- Turns a robot arm's forearm through 90° from its elbow joint, and passes the wires.
- Datum: the crossing of the two port axes, z toward the joint, x toward the forearm tube.
- Both neighbours meet it 68.5 mm from the datum, with rims of Ø78 to Ø94. Each rim has sixteen V teeth, flanks 30° to the face: they are 4.5 mm wide at that plane and reach 1 mm past it, and the rim's own face stays 0.2 mm short of it. The tooth that is 4 mm wider points to +x at the joint and to −z at the tube.
- V clamps with 30° flanks hold the rims, reaching in to Ø89. Clamps and bands need the outer 5.5 mm of each port.
- The neighbours are Ø116 outside; people may touch the arm, so no edges or steps.
- A wire clip is glued inside the tube's port, on Ø78.
- 170 N m peak, bending or twisting.
- IP54, weld spatter.
- 4,000 a year.

A hollow quarter turn can't be bored, so it is cast: A356 in a gravity die, round one sand core. Outside it continues the neighbours' Ø116. The centreline radius of 60 mm is just over the pipe's own 58, which keeps the elbow short.

The load is borne easily. In the neck of a port, with 88 mm outside and 78 inside, 170 N m gives 170,000 / 25,600 = 6.6 MPa. The weakest place is the 5 mm ring behind the shoulder, which steps 10 mm out from the neck to the pipe's wall. Bending puts up to 170,000 / (π × 44²) = 28 N on each millimetre round the neck. Even if one edge of the ring took all of it, that is 6 × 28 × 10 / 5² = 67 MPa, a third of the 200 MPa or so at which A356 yields once treated to T6. The 4 mm wall is there for the casting to fill.

The ports must stand true to each other, or the forearm points off. Both carry 1.5 mm of stock on their faces and are turned to size: shoulders at 63 mm, bores of 78. Sixteen pockets 1.3 mm deep are then milled in each, a little deeper than the teeth, so that only the flanks bear. The wide pocket allows one angle of assembly. Paint covers the cast skin.

CAD program (CadQuery, mm):

```python
"""Elbow bend."""

import math
import cadquery as cq

ELBOW_OFFSET = 137
STOCK = 1.5  # left on castings for machining
FLANK = 30  # of clamp grooves and coupling teeth
TEETH, WIDE_TOOTH = 16, 4  # one tooth is wider and clocks the coupling
TOOTH_RELIEF = 0.2  # between the faces of a coupling, so that its flanks bear


class MEDIUM:
    r, foot, band, wall = 58, 63, 11, 4

    class coupling:
        bore, neck, crest, land, pocket = 39, 44, 47, 1.9, 1.3


ELBOW_PORT = ELBOW_OFFSET - MEDIUM.foot - MEDIUM.band
BEND_R = 60


def tan(angle):
    return math.tan(math.radians(angle))


def evenly(count, start=0):
    return [start + 360 * k / count for k in range(count)]


def turned(profile, plane="XZ"):
    """A turned shape from its (r, z) corners: about z, or about x on the plane ZX."""
    return cq.Workplane(plane).polyline(profile).close().revolve(360, (0, 0, 0), (0, 1, 0))


def wedges(c, plane):
    """The V-shaped pockets of a coupling, from the plane of its face; the wide one lies along its x."""
    bars, root = [], TOOTH_RELIEF / tan(FLANK)
    for k, angle in enumerate(evenly(TEETH)):
        tip = WIDE_TOOTH / 2 if k == 0 else 0
        foot = c.pocket / tan(FLANK) + tip
        corners = [(-foot - root, -TOOTH_RELIEF), (foot + root, -TOOTH_RELIEF), *([(tip, c.pocket), (-tip, c.pocket)] if tip else [(0, c.pocket)])]
        bar = cq.Workplane("YZ", origin=(c.bore - 2, 0, 0)).polyline(corners).close().extrude(c.crest - c.bore + 4)
        bars.append(bar.val().moved(cq.Location(plane) * cq.Location((0, 0, 0), (0, 0, 1), angle)))
    return cq.Workplane("XY").newObject(bars)


def v_rim(s, shoulder):
    """The outside of a coupling rim, from the shoulder to the face that meets the other rim."""
    c, face = s.coupling, shoulder + s.band / 2
    root = c.land + (c.crest - c.neck) * tan(FLANK)
    return [(c.neck, shoulder), (c.neck, face - root), (c.crest, face - c.land), (c.crest, face)]


def cast_stub(s, port):
    """A port as cast, from its drafted shoulder in to the axis."""
    stub_r, stub_l = s.coupling.crest, s.band / 2
    return [(s.r + 1, port + 1), (stub_r + 1, port + 3), (stub_r + 1, port + stub_l + STOCK), (0, port + stub_l + STOCK)]


def port_cut(s, port):
    """The turned outline of a port, from the skin in to the bore."""
    bore = s.coupling.bore
    return [(s.r + 3, port), *v_rim(s, port), (bore, port + s.band / 2), (bore, port - 2), (bore - 2, port - 4)]


def port_waste(s, port, plane):
    cut = port_cut(s, port)
    return turned([*cut, (cut[-1][0], port + 20), (cut[0][0], port + 20)], plane)


def elbow_sweep(r):
    """A quarter turn from the +z port to the +x port."""
    return cq.Workplane("XY", origin=(0, 0, BEND_R)).circle(r).revolve(90, (BEND_R, 0, 0), (BEND_R, -1, 0))


def elbow_skin():
    s = MEDIUM
    stub = [(0, BEND_R), (s.r, BEND_R), (s.r, ELBOW_PORT + 1), *cast_stub(s, ELBOW_PORT)[1:]]
    return elbow_sweep(s.r).union(turned(stub)).union(turned(stub, "ZX"))


def elbow_core(reach=30):
    s, end = MEDIUM, ELBOW_PORT - 5
    core = elbow_sweep(s.r - s.wall).intersect(cq.Workplane("XY").box(2 * end, 2 * end, 2 * end))
    for plane in ("XY", "YZ"):
        core = core.union(cq.Workplane(plane).workplane(offset=end - 1).circle(s.coupling.bore - 1).extrude(reach))
    return core


s = MEDIUM
face = ELBOW_PORT + s.band / 2
result = (
    elbow_skin()
    .cut(elbow_core())
    .cut(port_waste(s, ELBOW_PORT, "XZ"))
    .cut(port_waste(s, ELBOW_PORT, "ZX"))
    .cut(wedges(s.coupling, cq.Plane((0, 0, face), (1, 0, 0), (0, 0, -1))))
    .cut(wedges(s.coupling, cq.Plane((face, 0, 0), (0, 0, -1), (-1, 0, 0))))
)
```
